At the tail of a small quadcopter one post keeps two decks apart.

- The decks' facing surfaces are 22 mm apart.
- An M2 screw enters each end on the post's axis and reaches 3.5 mm in.
- A soft antenna holder slides down over the post from the top and grips it with a 3.4 mm bore.
- In hard turns the battery on the upper deck presses on the post with about 1.5 N. Crashes add knocks from any side.
- Need: 200 a year, as light as is practical.

The holder's 3.4 mm bore needs a slightly larger post, so the post is 3.5 mm across. That is sawn from drawn 6061-T6 bar with the outside left as drawn, and only the ends are faced, drilled and tapped in a collet, before anodising. The 1.5 N load is negligible on this section, so there is no need for a stronger alloy.

Around the M2 thread 0.75 mm of wall remains. Each end has 5.0 mm of full thread for a screw that reaches 3.5 mm, so the screw clamps before it runs out of thread. The drilled cores go 6.2 mm deep and leave 9.6 mm solid in the middle. That adds little against a sideways knock, as a 1.6 mm core right through would take only 4% off the bending strength there. But it would save just 0.05 g, for holes 11 mm deep from each end, seven times their width. The 0.2 mm bevels at the ends help the soft holder start on the post.

CAD program (build123d, mm):

```python
"""Standoff."""

from build123d import *

CLEAR_HEIGHT = 22.0
M2 = 2.0
M2_PITCH = 0.4
M2_CORE = 1.6
STANDOFF_D, STANDOFF_TAP, END_BREAK = 3.5, 5.0, 0.2  # depth of thread
UP = (Align.CENTER, Align.CENTER, Align.MIN)
TAP_RUNOUT = 1.5 * M2_PITCH

with BuildPart() as post:
    Cylinder(STANDOFF_D / 2, CLEAR_HEIGHT, align=UP)
    chamfer(post.edges().filter_by(GeomType.CIRCLE), END_BREAK)
    with Locations(Plane.XY, Plane((0, 0, CLEAR_HEIGHT), z_dir=(0, 0, -1))):
        Cylinder(M2 / 2, STANDOFF_TAP, align=UP, mode=Mode.SUBTRACT)
        Cylinder(M2_CORE / 2, STANDOFF_TAP + 2 * TAP_RUNOUT, align=UP, mode=Mode.SUBTRACT)

result = post.part
```
